Design the lift-off cover over a bait boat's starboard battery. Datum: centreline x = 0, y aft, z up from the keel, in mm.

The deck's recess stands 0.4 outside this plan line, open outboard: (-83,-50), (-125,-66), (-152,-72), (-183.5,-74), (-171.5,57), (-154,59), (-113,66), (-80,74). The outside continues the deck's facets, supplied as surfaces.

A 4 mm gasket on a sill at z 171 is squeezed to 2.6. The sill stops 10 short of the outboard edge; beyond it the deck's flange lies at z 168. The battery opening, 64 x 84, with a coaming that rises to z 176, is centred on (-124,0). Above that point sits an M12 latch with flats 10 apart, seated at z 196; its 28 mm lever points inboard and swings aft.

A 2.5 mm hatch is screwed on top with 2.9 x 9.5 tapping screws at (-109,-26) and (-105,30). Fingers hook under it, and may snatch the full boat: 300 N. Rain and sun. 3,000 yearly.

This is a thin shell with a faceted outside, a hand pocket and several mounts, so I mould it in ABS with a 2.2 mm wall. The grade is black and UV-stabilised, because plain ABS turns brittle in the sun.

The pocket's floor is at z 196, where the latch seats. A second bay runs inboard under the hatch and gives the lever and a finger room to swing. The latch hole is a double D, 12.2 across and 10.2 over its flats, so the body cannot turn with the lever. A collar 2 mm deep under the floor makes the hole 4.2 mm long, which gives the flats more to bear on.

The foot ends at z 173.6, which leaves the gasket 2.6 mm. Outboard the skirt hangs lower and hides the sill, and a rib behind it carries the sealing edge across.

Two ribs reach into the battery opening, 0.3 mm from its outboard wall, and locate the cover. Two bosses take the hatch screws. The 300 N passes through them and the pocket's floor to the latch, and is to be proved by a pull test.

The model, in build123d:

```python
"""Side cover starboard."""

import functools
import math
from build123d import *

WALL = 2.5
DRAFT = 1
FINE_DRAFT = 0.6
SHUT_OFF = 5  # the lean of an edge along which cavity and core shut on each other
RIM = [(0, -285), (110, -243), (199, -103), (165, 262), (82, 315)]  # port half
SEAM_Z = 156
FLANGE_Z = 168
BAND_WIDTH = 9
CREASE_RADIUS = 2.5
COVE = 1.2
BROW = (0, -100, 234.5)
LAMP_INNER = (76, -72, 233)
LAMP_OUTER = (126, -93, 222)
NOSE_Y = -217
KNEE = (153, -96, 196)
STEP_AFT = (118, 257)
DECK_AFT = (93, 262, 240)
DECK_RISE = 0.03
TRANSOM_DRAFT = 7
RIB_WIDTH = 1.4
BOSS_D = 6.2
PILOT_D = 2.3
COVER = [(83, -50), (125, -66), (152, -72), (183.5, -74), (171.5, 57), (154, 59), (113, 66), (80, 74)]
COVER_GAP, COVER_WALL = 0.4, 2.2
COVER_Z = 169.4
COVER_RADIUS = 3
KINK_RADIUS = 100
SILL_Z, SILL_IN, SILL_RIB = 171, 10, (0.5, 2.1)  # the cover seals on a sill that stands above the deck's flange, so that rain runs off it
GRIP = [(115, -39), (145, -44), (142, 34), (112, 39)]
GRIP_FLOOR_Z = 196
GRIP_LIP_Z = 214
FINGER_BAY = [(92, -21.5), (120, -21.5), (120, 33), (114, 31), (92, 14)]  # under the hatch: room for the latch's lever, and a finger on either side
HATCH_PANEL_DEPTH = 0.6
HATCH_SCREWS = [(109, -26), (105, 30)]
GASKET_THICK = 4
GASKET_SQUEEZE = 1.4
BAY = (124, 0)  # middle of the battery opening
BAY_SIZE = (64, 84)
LATCH_AT = BAY
LATCH_D = 12
LATCH_FLATS = 10
LATCH_PLAY = 0.2
LATCH_COLLAR_D, LATCH_COLLAR_Z = 17, GRIP_FLOOR_Z - COVER_WALL - 2  # under the grip's floor: it lengthens the hole's flats and seats the nut
LOCATOR_Y, LOCATOR_WIDTH, LOCATOR_PLAY = (-24, 24), 9, 0.3  # ribs of the cover that stand in the opening
PANEL_Z = 240
PLINTH_Z = 245


def tan(degrees):
    return math.tan(math.radians(degrees))


def sin(degrees):
    return math.sin(math.radians(degrees))


def cos(degrees):
    return math.cos(math.radians(degrees))


def both(half):
    """A whole outline from its port half."""
    return [*half, *[(-x, y) for x, y in reversed(half) if x]]


def oblong(centre, size):
    (x, y), (w, h) = centre, size[:2]
    return [(x - w / 2, y - h / 2), (x + w / 2, y - h / 2), (x + w / 2, y + h / 2), (x - w / 2, y + h / 2)]


def inset(outline, by):
    """An anticlockwise outline with each side moved inward."""
    moved = []
    for a, b, c in zip([outline[-1], *outline], outline, [*outline[1:], outline[0]]):
        u, v = ((Vector(q) - Vector(p)).normalized() for p, q in ((a, b), (b, c)))
        corner = Vector(b) + Vector(-u.Y - v.Y, u.X + v.X) * (by / (1 + u.dot(v)))
        moved.append((corner.X, corner.Y))
    return moved


def toward(a, b, by):
    """The point so far from a on the way to b."""
    at = Vector(a) + (Vector(b) - Vector(a)).normalized() * by
    return (at.X, at.Y)


def facet(a, b, c):
    """The plane through three corners, facing up."""
    normal = (Vector(b) - Vector(a)).cross(Vector(c) - Vector(a))
    return Plane(a, z_dir=normal if normal.Z > 0 else -normal)


def wall(a, b, z, lean):
    """The plane through the side a to b of an outline at height z, facing outward; with a positive lean it looks up."""
    along = (Vector(b) - Vector(a)).normalized()
    return Plane((*a[:2], z), z_dir=(along.Y * cos(lean), -along.X * cos(lean), sin(lean)))


def level(z, way=1):
    return Plane((0, 0, z), z_dir=(0, 0, way))


def twinned(planes):
    return [*planes, *[Plane((-p.origin.X, p.origin.Y, p.origin.Z), z_dir=(-p.z_dir.X, p.z_dir.Y, p.z_dir.Z)) for p in planes]]


def on(plane, x, y):
    """The point of a plane above x, y."""
    o, n = plane.origin, plane.z_dir
    return (x, y, o.Z - (n.X * (x - o.X) + n.Y * (y - o.Y)) / n.Z)


def convex(planes, sink=0, radius=0):
    """A block trimmed by planes that are sunk by so much, with rounded edges."""
    with BuildPart() as body:
        with Locations((0, 0, 130)):
            Box(700, 900, 400)
        for plane in planes:
            split(bisect_by=plane.offset(-sink - radius), keep=Keep.BOTTOM)
        if radius:
            offset(amount=radius, kind=Kind.ARC)
    return body.part


def corners(part, inside=True, least=20):
    """The edges at which a part has a sharp inside corner, or a sharp outside one: its faces turn by so many degrees at least."""
    first, sharp = {}, []
    for face in part.faces():
        for edge in face.edges():
            if (other := first.setdefault(edge, face)) is not face:
                a, b = face.normal_at(edge @ 0.5), other.normal_at(edge @ 0.5)
                if a.get_angle(b) > least and (a.cross(b).dot(edge % 0.5) < 0) == inside:
                    sharp.append(edge)
    return ShapeList(sharp)


def between(edges, x=None, y=None, z=None):
    """The edges whose middles lie between these pairs of coordinates; x holds for both sides."""
    def fits(at):
        return all(span is None or span[0] <= value <= span[1] for span, value in zip((x, y, z), (abs(at.X), at.Y, at.Z)))

    return [edge for edge in edges if fits(edge @ 0.5)]


def lying_on(edges, *bodies):
    """The edges that lie in the faces of one of these bodies."""
    return [edge for edge in edges if any(body.shell().distance_to(edge @ 0.5) < 1e-3 for body in bodies)]


def drafted(outline, z0, z1, draft=DRAFT, radius=0):
    """A prism that has this outline at z0 and narrows toward z1; a negative draft widens it."""
    if draft < 0:
        grown = tan(-draft) * abs(z1 - z0)
        return drafted(inset(outline, -grown), z1, z0, -draft, radius and radius + grown)
    with BuildPart() as prism:
        with BuildSketch(Plane.XY.offset(z0)) as plan:
            Polygon(*outline, align=None)
            if radius:
                fillet(plan.vertices(), radius)
        face = plan.sketch.face()
        extrude(face if (face.normal_at().Z > 0) == (z1 > z0) else -face, amount=abs(z1 - z0), taper=draft)
    return prism.part


def post(at, d, z0, z1, draft=FINE_DRAFT):
    """A round boss, so thick at z0 and thicker toward z1; with a negative draft, the pin of a cored hole."""
    other = d + 2 * tan(draft) * abs(z1 - z0)
    plane = Plane((*at[:2], z0), z_dir=(0, 0, z1 - z0))
    return Solid.make_cone(d / 2, other / 2, abs(z1 - z0), plane) if draft else Solid.make_cylinder(d / 2, abs(z1 - z0), plane)


def pilot(at, z0, z1, d=PILOT_D):
    """A cored hole for a thread-forming screw, which enters at z0."""
    return post(at, d + 0.1, z0, z1, -0.5)


RIM_LINE = both(RIM)
TIP, CHEEK, SHOULDER, QUARTER, STERN = [(*p, FLANGE_Z) for p in inset(RIM_LINE, BAND_WIDTH)[:5]]
SILL = [*COVER[:3], *[toward(COVER[outer], COVER[inner], SILL_IN) for outer, inner in ((3, 2), (4, 5))], *COVER[5:]]
RECESS = [*COVER[:3], *[tuple(2 * q - p for p, q in zip(COVER[inner], COVER[outer])) for inner, outer in ((2, 3), (5, 4))], *COVER[5:]]
COVER_FOOT_Z = SILL_Z + GASKET_THICK - GASKET_SQUEEZE
CROWN = facet(BROW, LAMP_INNER, (0, BROW[1] + 100, BROW[2] + 100 * DECK_RISE))
ROOF = facet(LAMP_INNER, LAMP_OUTER, DECK_AFT)
HOOD = facet(BROW, LAMP_INNER, LAMP_OUTER)
UPPER_SIDE = facet(LAMP_OUTER, KNEE, QUARTER)
STEP = on(UPPER_SIDE, *STEP_AFT)
TRANSOM = wall(DECK_AFT[:2], (0, DECK_AFT[1]), DECK_AFT[2], TRANSOM_DRAFT)
HATCH_SEATS = [on(ROOF.offset(-HATCH_PANEL_DEPTH - 0.4), *at) for at in HATCH_SCREWS]


@functools.cache
def cabin(sink=0):
    """The raised middle of the deck, from the nose to the transom."""
    nose = facet(LAMP_OUTER, on(HOOD, 0, NOSE_Y), TIP)
    flank = facet(LAMP_OUTER, DECK_AFT, STEP)
    corner = facet(DECK_AFT, STEP, Vector(STEP) + Vector(STERN) - Vector(QUARTER))
    buried = facet(LAMP_OUTER, CHEEK, (LAMP_OUTER[0] + 15, LAMP_OUTER[1], FLANGE_Z))
    return convex([*twinned([CROWN, ROOF, HOOD, nose, flank, corner, buried]), TRANSOM, level(SEAM_Z, -1)], sink, CREASE_RADIUS)


@functools.cache
def facets(sink=0):
    """The faceted skin above the flange: cabin, shoulders and skirts."""
    base = level(SEAM_Z, -1)
    shoulders = twinned([facet(LAMP_OUTER, TIP, CHEEK), facet(LAMP_OUTER, CHEEK, KNEE), UPPER_SIDE, facet(QUARTER, STERN, STEP)])
    apron = facet(STERN, (0, *STERN[1:]), STEP)
    skirts = twinned([facet(KNEE, CHEEK, SHOULDER), facet(KNEE, SHOULDER, QUARTER)])
    skirt_ends = [facet(corner, (0, *corner[1:]), (0, 0, KNEE[2] + 40)) for corner in (CHEEK, QUARTER)]
    with BuildPart() as skin:
        add(cabin(sink))
        add(convex([*shoulders, apron, level(LAMP_OUTER[2] - 1), base], sink, CREASE_RADIUS))
        add(convex([*skirts, *skirt_ends, level(KNEE[2] + 4), base], sink, CREASE_RADIUS))
        split(bisect_by=level(FLANGE_Z - sink - 0.5), keep=Keep.TOP)
    return skin.part


def sill(top, out, sink=0, lean=DRAFT, radius=0):
    """All that lies under this height, as far outboard as the port sill and so much further."""
    return convex([wall(*SILL[3:5], top, lean).offset(out), level(top)], sink, radius)


def swept_plan(outline, z0, draft, radius):
    """A prism from z0 up past the deck, with this radius at its two inboard corners and a long sweep at each kink."""
    rise = PLINTH_Z + 5 - z0
    with BuildPart() as prism:
        with BuildSketch(Plane.XY.offset(z0 + rise * (draft < 0))) as plan:
            Polygon(*inset(outline, min(0, rise * tan(draft))), align=None)
            fillet(plan.vertices().sort_by(Axis.X)[2:-2], KINK_RADIUS)
            fillet(plan.vertices().sort_by(Axis.X)[:2], radius)
        extrude(amount=math.copysign(rise, draft), taper=abs(draft))
    return prism.part


def grip_pocket(grow=0):
    with BuildPart() as pocket:
        for line in (GRIP, FINGER_BAY):
            room = drafted(inset(line, -grow), GRIP_FLOOR_Z - grow, PANEL_Z, -DRAFT, 1.5 + grow)
            add(room.fillet(COVE + grow, room.edges().group_by(Axis.Z)[0]))
        if grow == COVER_WALL:
            fillet(corners(pocket.part), 1.5)
    return pocket.part


@functools.cache
def cover_body(sink=0):
    """All that lies under the cover's outer face, or under a face sunk into its wall."""
    inner, pocket = sink == COVER_WALL, grip_pocket(sink)
    plan = drafted(inset(RECESS, -10), COVER_Z, PANEL_Z, 0) if inner else drafted(inset(COVER, sink), COVER_Z, PANEL_Z, FINE_DRAFT)
    with BuildPart() as body:
        add(facets(sink))
        split(bisect_by=ROOF.offset(-WALL - sink), keep=Keep.BOTTOM)
        add(plan, mode=Mode.INTERSECT)
        if inner:  # first the creases between the facets, then the corners under them
            fillet(corners(body.part, least=2), CREASE_RADIUS)
            ridges = corners(body.part, inside=False)
            fillet(ridges - ShapeList(lying_on(ridges, plan)), CREASE_RADIUS)
            add(swept_plan(inset(RECESS, sink), COVER_Z - 1, FINE_DRAFT, COVER_RADIUS), mode=Mode.INTERSECT)
            fillet(between(corners(body.part, inside=False), z=(SILL_Z, PANEL_Z)), COVE)
        else:
            fillet(between(corners(body.part, inside=False), x=(0, FINGER_BAY[0][0]), z=(SILL_Z, GRIP_LIP_Z)), COVER_RADIUS)
        add(pocket, mode=Mode.SUBTRACT)
        if inner:
            fillet(lying_on(corners(body.part, inside=False), pocket), COVE)
    return body.part


def cover_locator(y):
    """A rib whose edge bears on the outboard wall of the battery opening"""
    x, foot = BAY[0] + BAY_SIZE[0] / 2 - LOCATOR_PLAY, SILL_Z + 1
    rib = drafted(oblong((x - LOCATOR_WIDTH / 2, y), (LOCATOR_WIDTH, RIB_WIDTH)), foot, GRIP_LIP_Z, -FINE_DRAFT)
    return rib & convex([wall((x - 1.5, 0), (x - 1.5, 1), foot, -35)]) & cover_body(1)


def over_sill():
    """The room under the cover's foot, for the sill and its gasket"""
    return sill(COVER_FOOT_Z, 2 * COVER_GAP, lean=SHUT_OFF)


def cover_top_holes():
    return [pilot(at, at[2], at[2] - 11) for at in HATCH_SEATS]


def latch_hole():
    """The double-D panel hole of an M12 latch, cored from below"""
    depth = GRIP_FLOOR_Z - LATCH_COLLAR_Z
    d, flats = (size + LATCH_PLAY + 2 * tan(FINE_DRAFT) * depth for size in (LATCH_D, LATCH_FLATS))
    with BuildPart() as hole:
        with BuildSketch(Plane((*LATCH_AT, LATCH_COLLAR_Z))):
            Circle(d / 2)
            Rectangle(flats, 2 * d, mode=Mode.INTERSECT)
        extrude(amount=depth, taper=FINE_DRAFT)
    return hole.part


@functools.cache
def make_side_cover_port():
    with BuildPart() as cover:
        add(cover_body())
        add([cover_body(COVER_WALL), over_sill()], mode=Mode.SUBTRACT)
        # Under the skirt a rib closes the foot all round
        outer, inner = (inset(SILL, by)[3:5] for by in SILL_RIB)
        add(drafted([*outer, *reversed(inner)], COVER_FOOT_Z, GRIP_FLOOR_Z, -FINE_DRAFT) & cover_body(1))
        # Bosses for the hatch, the locating ribs, and the collar and hole for the latch
        add([post(at, BOSS_D, at[2] - 12.5, at[2]) & cover_body(1) for at in HATCH_SEATS])
        add(cover_top_holes(), mode=Mode.SUBTRACT)
        add([cover_locator(y) for y in LOCATOR_Y])
        add(post(LATCH_AT, LATCH_COLLAR_D, LATCH_COLLAR_Z, GRIP_FLOOR_Z - COVER_WALL, DRAFT))
        add(latch_hole(), mode=Mode.SUBTRACT)
    return cover.part


part = make_side_cover_port()

with BuildPart() as other:
    add(part.mirror(Plane.YZ))

result = other.part
```
